This part joins the two main wheel pairs of a 150 kg drone to its belly and is their only spring: when the aircraft sinks on to a ship's deck at 2.1 m/s it has to take 331 J while the wheels rise no more than 110 mm. It hangs under two feet, 60 mm long, 44 mm wide and centred 147.5 mm either side of the centre line, which can rock sideways; from the feet's underside and the outer screws as datum, the M8 screws sit 160 mm out, and 135 mm out and 34 mm further forward, and the 15 mm axles lie 441 mm out, 265 mm down and 12 mm aft, level when parked. It stands in salt spray, and 24 are needed a year.

One leaf from wheel to wheel needs no pivots or dampers of its own. Per volume, hardened 42CrMo4 stores about three times the energy of strong aluminium, so the leaf can stay thin.

It is 8 mm plate. I expect 95 mm of rise at 4.8 g: ½ x 7.06 kN x 0.095 m = 335 J, to be confirmed by a drop test. The worst sections run through the inner screw holes, where 79 mm of width is left: the feet rock, so they leave the whole bending moment to the middle. With the load midway between a pair's wheels, 293.5 mm outboard of a foot's centre, 3.53 kN x 293.5 mm / 843 mm³ = 1,230 MPa, of about 1,400. That margin is small.

The middle is flat and 88 mm wide. Each leg narrows to 44 mm at the axle, as the bending falls. Two 45 degree bends, of 150 and 102 mm inside radius, bring the foot upright, so the axle hole is square to the plate.

The plate is cut by laser, rolled and drilled while soft, then hardened and tempered. The axle holes are reamed last, with carbide, because the quench would spoil their fit. Salt spray would pit the bare steel, and pits start cracks at this stress, so it is primed and painted all over except in the axle holes, which get waterproof grease as the axles go in. It must not be electroplated, which can make steel this hard brittle. The shape given is the parked one; unloaded, each upper bend is 4.4 degrees tighter.

The part in build123d (millimetres):

```python
"""Bow. X points aft from the aircraft's nose, Y to starboard from the centre line, Z up from the deck: the feet's underside lies at z = 340, the outer screws at x = 1672."""

import math
from functools import cache
from build123d import *

PITCH = {3: 0.5, 4: 0.7, 5: 0.8, 6: 1.0, 8: 1.25, 10: 1.5}  # ISO 261 coarse threads
CLEAR = {3: 3.4, 4: 4.5, 5: 5.5, 6: 6.6, 8: 9.0}  # ISO 273 clearance holes
WHEEL_D = 150
AXLE_D = 15
MAIN_X, MAIN_Y, BOW_T, BOW_TOP, BOW_X, BOW_FOOT, BOW_FLAT, BOW_RADII = 1684, 441, 8, 340, (1602, 1690), 22, 178, (150, 102)
BOW_TOE = 6
BOW_BOLTS = [(x, side * y) for x, y in ((1638, 135), (1672, 160)) for side in (-1, 1)]


def steps(first, last, count):
    return [first + (last - first) * k / count for k in range(count + 1)]


def slab(x=(-5000, 5000), y=(-5000, 5000), z=(-5000, 5000)):
    """A box between two values on each axis."""
    (x0, x1), (y0, y1), (z0, z1) = sorted(x), sorted(y), sorted(z)
    return Solid.make_box(x1 - x0, y1 - y0, z1 - z0, Plane((x0, y0, z0)))


def cut(*shapes):
    add(shapes, mode=Mode.SUBTRACT)


def keep(shape):
    add(shape, mode=Mode.INTERSECT)


def turned(*profile):
    """A body of revolution about Z, from its corners (radius, z)."""
    return Solid.revolve(Face(Wire.make_polygon([(r, 0, z) for r, z in profile])), 360, Axis.Z)


def bore(at, along, d, depth, kind="drill", lead=0):
    """A hole from a point on the surface: "drill" (pointed), "flat" (flat-bottomed), "ream", "seat" (bored), or "tap" (drilled three pitches deeper); lead is its chamfer."""
    r = d / 2
    if kind == "tap":
        core, end = r - PITCH[d] / 2, depth + 3 * PITCH[d]
        wall = [(r, depth), (core, depth), (core, end), (0, end + 0.6 * core)]
    else:
        wall = [(r, depth), (0, depth + 0.6 * r * (kind in ("drill", "ream")))]
    mouth = [(r + lead + 0.01, -0.01), (r, lead)] if lead else [(r, -0.01)]
    cut(Plane(Vector(at), z_dir=Vector(along)) * turned((0, -0.01), *mouth, *wall))


def handed(part, side):
    """The starboard piece (side 1), or its mirror image."""
    return part if side > 0 else mirror(part, Plane.XZ)


def bow_runs():
    """The bow's middle line from the centre to an axle: (length, radius or None); each bend turns 45 degrees."""
    first, second = (r + BOW_T / 2 for r in BOW_RADII)
    s = math.sqrt(0.5)
    slope = MAIN_Y - BOW_FLAT - first * s - second * (1 - s)
    drop = BOW_TOP - BOW_T / 2 - first * (1 - s) - slope - second * s - WHEEL_D / 2
    return [(BOW_FLAT, None), (first * math.pi / 4, first), (slope / s, None), (second * math.pi / 4, second), (drop, None)]


@cache
def make_bow():
    """The main gear's spring: a rolled plate that narrows to a square foot at each axle."""
    runs = bow_runs()
    with BuildLine() as middle:
        last = Line((0, BOW_TOP - BOW_T / 2), (BOW_FLAT, BOW_TOP - BOW_T / 2))
        for length, radius in runs[1:]:
            last = JernArc(last @ 1, last % 1, radius, -45) if radius else PolarLine(last @ 1, length, direction=last % 1)
    path, total = Plane.YZ * middle.wire(), sum(length for length, _ in runs)

    def across(s, first, last, thick):
        p, t = path @ (s / total), path % (s / total)
        return Plane((0, p.Y, p.Z), (1, 0, 0), t) * Pos((first + last) / 2, 0) * Wire.make_rect(last - first, thick)

    taper = [(BOW_FLAT + (total - BOW_FLAT) * t, *(a + (b - a) * t for a, b in zip(BOW_X, (MAIN_X - BOW_FOOT, MAIN_X + BOW_FOOT)))) for t in steps(0, 1, 16)]
    with BuildPart() as leg:
        sweep(Face(across(0, BOW_X[0] - 10, MAIN_X + 40, BOW_T)), path)
        keep(Solid.make_loft([across(*row, BOW_T + 6) for row in taper]))
        with BuildSketch(Plane.XZ.offset(-MAIN_Y)):
            with Locations((MAIN_X, WHEEL_D / 2)):
                Rectangle(2 * BOW_FOOT, BOW_FOOT, align=(Align.CENTER, Align.MAX))
            fillet(vertices().group_by(Axis.Y)[0], BOW_TOE)
        extrude(amount=BOW_T / 2, both=True)
    with BuildPart() as bow:
        add([slab(BOW_X, (-BOW_FLAT, BOW_FLAT), (BOW_TOP - BOW_T, BOW_TOP)), leg.part, handed(leg.part, -1)])
        for side in (1, -1):
            bore((MAIN_X, side * (MAIN_Y + BOW_T / 2), WHEEL_D / 2), (0, -side, 0), AXLE_D, BOW_T + 2, "ream", lead=0.4)
        for x, y in BOW_BOLTS:
            bore((x, y, BOW_TOP), (0, 0, -1), CLEAR[8], BOW_T + 1)
    return bow.part


result = make_bow()
```
